- Base of a belt-tensioning unit: a bearing housing slides along its top. Datum: mid-length, top face.
- Conveyor beam: two M20 bolts on the centre line, 415 mm either side of the datum, put in from above.
- Support from below: plates from 360 mm outward at each end, and one reaching 40 mm either side of the middle.
- Housing: flat sole, with lugs 77 mm apart that reach 10 mm down the sides.
- End posts: flat cheeks outside the rail, 75.5 mm apart for a channel of true width and bent to suit each lot, held by M10 cross bolts at ±350 and ±376 mm, 22 mm below the top.
- Spacers: a 20 × 3 mm tube round each cross bolt, sawn to fit between the flanges and tacked there, so that the bolts can't draw them in.
- Loads: the housing presses down with up to 3.4 kN anywhere between the posts; the posts bring in a belt pull of 4.2 kN.
- Length available: 1,000 mm.
- Outdoors, in mud and rain. 2,000 a year.

The housing needs a straight, flat track with parallel sides, and the posts need two walls to bolt to. A rolled channel with its back up gives all of this from stock, so the work is sawing and drilling.

I take 75 × 40 × 5 × 7 mm in S235. The 75 mm width leaves 1 mm a side in the housing's lugs and 0.25 mm a side in the posts. Between supports 320 mm apart, the housing's push alone gives 3.4 kN × 320 / 4 / 4,470 mm³ = 61 N/mm².

The length is 890 mm, which leaves 30 mm beyond each mounting hole's centre. Those holes are 22 mm for M20. The cross holes are 11 mm for M10 and pass through both flanges in line. The sawn ends and the mounting holes' upper edges are broken by 0.5 mm. Paint goes on after welding.

The part in OpenSCAD (millimetres):

```openscad
// Rail.

$fn = 96;

// rolled channel to JIS G 3192
CHANNEL_W = 75;
CHANNEL_H = 40;
CHANNEL_T = 5;
FLANGE_T = 7;
FLANGE_SLOPE = 5;
CHANNEL_ROOT = 8;
CHANNEL_TOE = 4;
EDGE_BREAK = 0.5;  // on the channels' sawn ends and the mounting holes
RAIL_L = 890;
MOUNT_PITCH = 830;
MOUNT_D = 22;  // M20 bolts go down through rail and foot, on plate washers
PAD_T = 4;
RAIL_TOP = PAD_T + CHANNEL_H;
BOLT_X = [350, 376];  // through bolts of class 8.8
BOLT_Z = 22;
BOLT_HOLE = 11;

eps = 0.01;

function arc(centre, r, from, to, steps = $fn / 4) =
    [for (i = [0 : steps])
        let (a = from + (to - from) * i / steps)
        centre + r * [cos(a), sin(a)]];

// Its back is up, at 0. The outline is drawn in by inset all round.
function channel_section(inset = 0) =
    let (
        inside = CHANNEL_W / 2 - FLANGE_T,
        lean = (CHANNEL_H - CHANNEL_T) / 2 * tan(FLANGE_SLOPE),
        // distance from a corner to its fillet's centre, across the channel, per radius
        k = (1 - sin(FLANGE_SLOPE)) / cos(FLANGE_SLOPE),
        root = [inside - lean - k * CHANNEL_ROOT, -CHANNEL_T - CHANNEL_ROOT],
        toe = [inside + lean + k * CHANNEL_TOE, -CHANNEL_H + CHANNEL_TOE],
        half = concat(
            arc(root, CHANNEL_ROOT + inset, 90, FLANGE_SLOPE),
            arc(toe, CHANNEL_TOE - inset, 180 + FLANGE_SLOPE, 270),
            [[CHANNEL_W / 2 - inset, -CHANNEL_H + inset],
             [CHANNEL_W / 2 - inset, -inset]]
        )
    )
    concat(half, [for (i = [len(half) - 1 : -1 : 0]) [-half[i].x, half[i].y]]);

// Lies along x, with its sawn ends chamfered.
module channel(length) {
    stations = [
        [-length / 2, EDGE_BREAK],
        [-length / 2 + EDGE_BREAK, 0],
        [length / 2 - EDGE_BREAK, 0],
        [length / 2, EDGE_BREAK]
    ];
    n = len(channel_section());
    last = len(stations) - 1;

    polyhedron(
        points = [for (s = stations) for (p = channel_section(s[1])) [s[0], p.x, p.y]],
        faces = concat(
            [[for (i = [0 : n - 1]) i]],
            [for (s = [0 : last - 1]) for (i = [0 : n - 1])
                let (
                    j = (i + 1) % n,
                    a = s * n + i,
                    b = (s + 1) * n + i,
                    c = (s + 1) * n + j,
                    d = s * n + j
                )
                for (triangle = [[a, b, c], [a, c, d]]) triangle],
            [[for (i = [n - 1 : -1 : 0]) last * n + i]]
        ),
        convexity = 4
    );
}

module mount_hole() {
    translate([0, 0, -CHANNEL_T - eps])
        cylinder(d = MOUNT_D, h = CHANNEL_T + 2 * eps);
    translate([0, 0, -EDGE_BREAK])
        cylinder(r1 = MOUNT_D / 2, r2 = MOUNT_D / 2 + EDGE_BREAK + eps, h = EDGE_BREAK + eps);
}

module rail() {
    difference() {
        channel(RAIL_L);
        for (end = [1, -1]) {
            translate([end * MOUNT_PITCH / 2, 0, 0])
                mount_hole();
            for (x = BOLT_X)
                translate([end * x, 0, BOLT_Z - RAIL_TOP])
                    rotate([90, 0, 0])
                        cylinder(d = BOLT_HOLE, h = CHANNEL_W + 2 * eps, center = true);
        }
    }
}

rail();
```
